- Cap over the joint between two rim ledges of a pool; hides the gap and the screw heads.
- Datum: x from the joint's middle, y outward from the wall's inside face, z from the ledges' flat tops.
- Ledges: each runs back 11.25° from the joint. Their inner edge is at y = -25 on the centre line and 25 mm deep; the outer nose has 55 mm radius and would meet at y = 157. The gap between their ends widens from 13 mm at the inner edge to 83 mm at the nose. Ribs on top are 1.5 mm high.
- Screw heads, 4.5 mm high: x = ±27, y = 30 and x = ±38, y = 79.
- Below, a bracket ends at z = -47. It offers a nut for a 5.5 mm screw at x = 0, y = 122, its top at z = -46.7.
- A snap-in plug closes the screw's opening.
- Load: 250 N up at the nose, 400 N down on top.
- Sun, rain, -30 to 50 °C; 160,000 a year.

Double slopes, hooks and a screw well in one piece call for injection moulding. ASA keeps its strength in sun. Walls are 2.5 mm thick, with 0.6° of draft.

The skin follows both ledges and lies on their ribs, which take a lean. A middle band rises to 15 mm above the ledges, which clears the screw heads and makes room for the plug's recess.

Two hooks, each 36 mm long, reach 6 mm under the ledges' inner edge with 0.5 mm of play; slides in the tool form them. The cover is hooked on at the back and swung down, so a single screw in front is enough. Lifting at the nose then loads that screw with 250 x 183 / 147 = 311 N.

The screw sits in a 12 mm well that reaches down to the nut, so the head clamps a solid floor. A slot under the head drains the well. Two sockets in the recess take the plug's snap legs.

The model, in CadQuery:

```python
"""Cover."""

import math
import cadquery as cq

BAYS = 16
BAY = 360 / BAYS
RADIUS = 3657.5  # inside of the wall
REACH = 200  # of cuts that pass right through a piece
CLEAR = 6.5
LEDGE_L, LEDGE_T = 1404, 0.8  # a ledge's length and the thickness of its sheet
LEDGE_BACK = -95
BACK_DROP = 25
NOSE_Y, NOSE_R, NOSE_ANGLE = 33, 55, 65
SHELL, PLUG_T, DRAFT, SHUT = 2.5, 2, 0.6, 3
SPLIT = -47  # where cover and support meet
LEG_L = 25
LEG_PLAY = 0.15
COVER_GAP, COVER_PLAN, BACK_R = 1.5, [(57, -45), (80, 162)], 2 * LEDGE_T  # it lies on the ledges' beads
HOOK_X = 14
HOOK_L = 36
HOOK_REACH = 6
HOOK_PLAY = 0.5
HOOK_Z = -BACK_DROP - HOOK_PLAY - SHELL
CROWN_AT, CROWN_R, CROWN_BACK, BROW_R, BROW_ANGLE = (65, 15), 370, -25.5, 45, 8.4
BAND, BAND_FLARE = [(27, 2, 0), (33, 0, 0), (39, 0, 0.65), (47, 17, 0.65)], 3.5  # half width, depth under the crown, share of the wall that lies sideways
PLUG_SINK, PLUG_BACK, PLUG_HALF, PLUG_GAP = BAND[0][1], 42, 22, 0.7
CATCH_Y, CATCH_Z, SOCKET, SOCKET_T = 118, -9, (3.5, 15), 1.6  # sockets for the plug's legs
WELL_Y, WELL_D, DRAIN = 122, 12, (11.6, 2)  # a slot under the screw's head drains the well
CLIP_T = 0.8
SHELF_Z = SPLIT - 0.5


def tan(degrees):
    return math.tan(math.radians(degrees))


def next_ledge(body):
    """Moves a body from a ledge's own axes to that ledge's place on the joint's +x side."""
    return body.rotate((0, -RADIUS, 0), (0, -RADIUS, 1), -BAY / 2)


def polar(centre, radius, degrees):
    """The point of a circle so many degrees past its top."""
    angle = math.radians(degrees)
    return centre[0] + radius * math.sin(angle), centre[1] + radius * math.cos(angle)


def crown(depth):
    """Side view of the cover's raised band, so far under its top."""
    centre = (CROWN_AT[0], CROWN_AT[1] - CROWN_R)
    brow, low = polar(centre, CROWN_R - BROW_R, BROW_ANGLE), 2 * SPLIT
    back_angle = math.degrees((CROWN_BACK - CROWN_AT[0]) / CROWN_R)
    start = polar(centre, CROWN_R - depth, back_angle)
    knee, nose = polar(brow, BROW_R - depth, BROW_ANGLE), polar(brow, BROW_R - depth, 90 - SHUT)
    return (
        cq.Workplane("YZ")
        .moveTo(*start)
        .threePointArc(polar(centre, CROWN_R - depth, (back_angle + BROW_ANGLE) / 2), knee)
        .threePointArc(polar(brow, BROW_R - depth, (BROW_ANGLE + 90 - SHUT) / 2), nose)
        .lineTo(nose[0] + (nose[1] - low) * tan(SHUT), low)
        .lineTo(start[0] + BROW_R, low)
        .close()
    )


def under_crown(depth):
    return crown(depth).extrude(COVER_PLAN[1][0], both=True)


def plug_outline(grow):
    """What the cover's plug fills in plan, wider toward the top."""
    corners = [(PLUG_HALF + y * tan(BAND_FLARE) + grow, y) for y in (PLUG_BACK - grow, REACH)]
    sections = []
    for z in (2 * SPLIT, -SPLIT):
        right = [(x + z * tan(DRAFT), y - z * tan(DRAFT), z) for x, y in corners]
        left = [(-x, y, z) for x, y, z in right[::-1]]
        sections.append(cq.Wire.makePolygon([cq.Vector(*p) for p in right + left], close=True))
    return cq.Workplane(obj=cq.Solid.makeLoft(sections, True))


def flared_block(length, width, height):
    """A block that widens upward by the draft."""
    grow = 2 * height * tan(DRAFT)
    return (
        cq.Workplane("XY")
        .rect(length, width)
        .workplane(offset=height)
        .rect(length + grow, width + grow)
        .loft(ruled=True)
        .val()
    )


def flared_pin(radius, z):
    """A round pin on the well's axis that widens upward by the draft."""
    height = -2 * SPLIT
    return cq.Solid.makeCone(radius, radius + height * tan(DRAFT), height, cq.Vector(0, WELL_Y, z))


def cover_body(inset):
    """All under the cover's skin, or under a skin so far inside it."""
    off, low, centre = COVER_GAP + SHELL - inset, 2 * SPLIT, (NOSE_Y, -NOSE_R)
    back, nose = LEDGE_BACK - SHELL + inset, polar(centre, NOSE_R + off, NOSE_ANGLE + 2)
    back_r = BACK_R + SHELL - inset
    bend = (back + back_r * tan(45 - SHUT / 2), off - back_r)
    saddle = (
        cq.Workplane("YZ", origin=(-LEDGE_L / 2, 0, 0))
        .moveTo(*nose)
        .lineTo(nose[0] + (nose[1] - low) * tan(SHUT), low)
        .lineTo(back + low * tan(SHUT), low)
        .lineTo(*polar(bend, back_r, SHUT - 90))
        .threePointArc(polar(bend, back_r, (SHUT - 90) / 2), (bend[0], off))
        .lineTo(NOSE_Y, off)
        .threePointArc(polar(centre, NOSE_R + off, (NOSE_ANGLE + 2) / 2), nose)
        .close()
        .extrude(REACH, both=True)
    )
    half = cq.Workplane("XY").box(2 * REACH, 4 * REACH, 4 * REACH, centered=(False, True, True))
    saddle = next_ledge(saddle).intersect(half).mirror("YZ", union=True)

    sides = [(-1, band) for band in BAND[::-1]] + [(1, band) for band in BAND]
    bands = [
        crown(depth + inset).val().moved(cq.Location((side * (x - share * inset), 0, 0), (0, 0, 1), -side * BAND_FLARE))
        for side, (x, depth, share) in sides
    ]
    recess = plug_outline(PLUG_GAP + inset).cut(under_crown(PLUG_SINK + PLUG_T + inset))
    return saddle.union(cq.Workplane(obj=cq.Solid.makeLoft(bands, True))).cut(recess)


def cover_catches():
    """Where the barbs of the cover's plug lie."""
    x = PLUG_HALF + CATCH_Y * tan(BAND_FLARE) + CATCH_Z * tan(DRAFT) + PLUG_GAP - LEG_PLAY
    return [
        cq.Location((x, CATCH_Y, CATCH_Z), (0, 0, 1), -BAND_FLARE),
        cq.Location((-x, CATCH_Y, CATCH_Z), (0, 0, 1), 180 + BAND_FLARE),
    ]


def cover_holes():
    """The screw's well and the two sockets, as the cavity forms them."""
    socket = flared_block(2 * SOCKET[0], SOCKET[1], 2 * LEG_L)
    right, left = [socket.moved(catch) for catch in cover_catches()]
    drain = flared_block(*DRAIN, -2 * SPLIT).moved(cq.Location((0, WELL_Y, SHELF_Z + CLIP_T)))
    return (
        cq.Workplane(obj=right)
        .union(cq.Workplane(obj=left))
        .intersect(plug_outline(PLUG_GAP))
        .union(cq.Workplane(obj=flared_pin(WELL_D / 2, SHELF_Z + CLIP_T + SHELL)))
        .union(cq.Workplane(obj=flared_pin(CLEAR / 2, SHELF_Z + CLIP_T)))
        .union(cq.Workplane(obj=drain))
    )


outer, room, ceiling, holes = cover_body(0), cover_body(SHELL), under_crown(PLUG_SINK + PLUG_T + SHELL / 2), cover_holes()

bosses = cq.Workplane(obj=flared_pin(WELL_D / 2 + SHELL, SHELF_Z + CLIP_T))
for catch in cover_catches():
    boss = flared_block(SOCKET[0] + 2 * SOCKET_T, SOCKET[1] + 2 * SOCKET_T, -2 * SPLIT)
    place = catch * cq.Location((LEG_PLAY / 2 - SOCKET[0] / 2, 0, LEG_PLAY))
    bosses = bosses.union(cq.Workplane(obj=boss.moved(place)))
bosses = bosses.intersect(ceiling)

hooks = next_ledge(
    cq.Workplane("YZ", origin=(HOOK_X - LEDGE_L / 2, LEDGE_BACK, HOOK_Z))
    .moveTo(-SHELL, 0)
    .lineTo(HOOK_REACH, 0)
    .lineTo(HOOK_REACH, SHELL - HOOK_REACH * tan(SHUT))
    .lineTo(-SHELL, SHELL + SHELL * tan(SHUT))
    .close()
    .extrude(HOOK_L)
).mirror("YZ", union=True)

plan = (
    cq.Workplane("XY", origin=(0, 0, SPLIT))
    .polyline(COVER_PLAN + [(-x, y) for x, y in COVER_PLAN[::-1]])
    .close()
    .extrude(-2 * SPLIT, taper=DRAFT)
)
below_hooks = cq.Workplane("XY").box(REACH, REACH, REACH).translate((0, -REACH / 2, HOOK_Z - REACH / 2))

cover = outer.cut(room).union(bosses).union(hooks).cut(holes).intersect(plan).cut(below_hooks)

result = cover
```
